- Carries the resting run of a cable chain along the back of a horizontal beam.
- Datum: the beam's back face (y = 0, outward positive), the underside of the tray (z = 0) and the middle of its length (x = 0).
- Beam: M6 threads at x = -480, -160, 160 and 480, z = 62.
- Chain: 100 wide, 35 high, centred on y = 62. Its fixed bracket takes two M6 screws from above at x = -485, y = 32 and 92.
- The chain lies down and lifts off between x = -500 and 462, its bend moving at up to 0.7 m/s, and must not catch on anything.
- Weight of chain and cables: about 4 kg a metre, estimated.
- Wood dust; must be easy to brush out.
- One for each machine, 150 a year.

A long, lightly loaded channel is a job for one folded sheet: 3 mm S235, cut by laser with all its holes and bent twice.

The floor is 122 mm wide outside and 116 mm inside, which leaves the 100 mm chain 7 to 9 mm on each side. A 30 mm lip guides its outer edge. The back flange is 80 mm high, so the M6 heads at 62 mm sit well above the resting chain, whose top is at 38 mm. They stand out to about y = 6, and the chain's bend starts at y = 12.

The length of 1,050 mm covers the whole run with some over at both ends. About 40 N at 62 mm from the beam bends the fold with under 2 MPa. Two 8.7 mm holes take pressed-in M6 nuts, so the chain's bracket is screwed down from above. The ends stay open for brushing.

The part in CadQuery (millimetres):

```python
"""Chain tray."""

import cadquery as cq


def grid(us, vs):
    return [(u, v) for u in us for v in vs]


def row(first, pitch, count):
    return [first + pitch * k for k in range(count)]


def centred(pitch, count):
    return row(-pitch * (count - 1) / 2, pitch, count)


CLEAR = {4: 4.5, 5: 5.5, 6: 6.6, 8: 9, 10: 11, 16: 17.5}  # ISO 273
CLINCH_HOLE = {4: 5.4, 5: 6.4, 6: 8.7}
DEPTH = 200  # of column and beam
CHAIN_TONGUE = 30
X_CHAIN_W = 100
X_CHAIN_Y = 262
X_CHAIN_END = -1755
TRAY_T, TRAY_L, TRAY_X, TRAY_W, TRAY_BACK, TRAY_LIP = 3, 1050, -1285, 122, 80, 30
TRAY_SCREWS = grid(centred(320, 4), (62,))


def chain_holes(width):
    return (12 - width / 2, width / 2 - 12) if width < 60 else (20 - width / 2, width / 2 - 20)


def make_chain_tray():
    tray = (
        cq.Workplane("YZ")
        .polyline([
            (0, TRAY_BACK),
            (0, 0),
            (TRAY_W, 0),
            (TRAY_W, TRAY_LIP),
            (TRAY_W - TRAY_T, TRAY_LIP),
            (TRAY_W - TRAY_T, TRAY_T),
            (TRAY_T, TRAY_T),
            (TRAY_T, TRAY_BACK),
        ])
        .close()
        .extrude(TRAY_L / 2, both=True)
    )
    # bends: inside radius, then outside radius
    tray = tray.edges("|X and >>Z[1]").fillet(TRAY_T)
    tray = tray.edges("|X and <Z").fillet(2 * TRAY_T)

    screws = cq.Workplane("XZ").pushPoints(TRAY_SCREWS).circle(CLEAR[6] / 2).extrude(-TRAY_T)
    clinches = (
        cq.Workplane("XY")
        .pushPoints([(X_CHAIN_END - CHAIN_TONGUE / 2 - TRAY_X, X_CHAIN_Y - DEPTH + v) for v in chain_holes(X_CHAIN_W)])
        .circle(CLINCH_HOLE[6] / 2)
        .extrude(TRAY_T)
    )
    return tray.cut(screws).cut(clinches)


result = make_chain_tray()
```
